- Job: the runner on which one side of a spraying drone stands and lands.
- Datum: the middle of its length.
- Legs: two fittings of 18.2 mm bore, each 40 mm long, centred 68 mm either side of the middle. Each has an M3 bolt through its centre, square to the leg and so 21° off level.
- Ground contact: foam sleeves, 17 mm bore, 30 mm outside and 140 mm long, pushed on from the ends. Only they touch the ground.
- Ends: each is closed by a pressed-in ribbed plug, made for 18 × 1.5 mm tube.
- Contact must reach at least 220 mm either way, so that the drone doesn't tip.
- Load: 804 N in a hard landing on this side, half at each end, at worst at the very tip.
- Mud, stones and crop chemicals.
- Needed: 600 a year.

Each end is a short beam that sticks out of its leg fitting. The fitting's face is 88 mm from the middle, and the sleeve needs 140 mm beyond it, so half the length must be at least 228 mm. I take 248 mm, 496 in all, which leaves 20 mm between fitting and sleeve.

If 402 N land on the very tip, the lever is 248 − 88 = 160 mm and the moment 64 N m. Drawn 6061-T6 tube of 18 × 1.5 mm has 296 mm³, so it sees 217 MPa against a yield of about 275. With the load at the sleeve's middle it is 122 MPa.

The tube is sawn, drilled and anodised. Its two 3.4 mm bolt holes go through both walls, 21° from the neutral line, where the bending stress is about a third of its peak. The sleeves grip by their 1 mm of stretch.

The model, in OpenSCAD:

```openscad
// Skid. x runs along it from one end, so its middle is at x = 248; z runs along the leg bolts, 21° off level.

$fn = 96;

CLEAR = 3.4;
LEG_D = 18;
LEG_WALL = 1.5;
LEG_Y = 68;
SKID_L = 496;
eps = 0.1;

// A tube along x from 0. holes: places along it, drilled through both walls along z.
module tube(d, wall, length, holes = []) {
    difference() {
        rotate([90, 0, 90])
            linear_extrude(length)
                difference() {
                    circle(d = d);
                    circle(d = d - 2 * wall);
                }
        for (x = holes)
            translate([x, 0, -d / 2 - eps])
                cylinder(d = CLEAR, h = d + 2 * eps);
    }
}

tube(LEG_D, LEG_WALL, SKID_L, [for (s = [1, -1]) SKID_L / 2 + s * LEG_Y]);
```
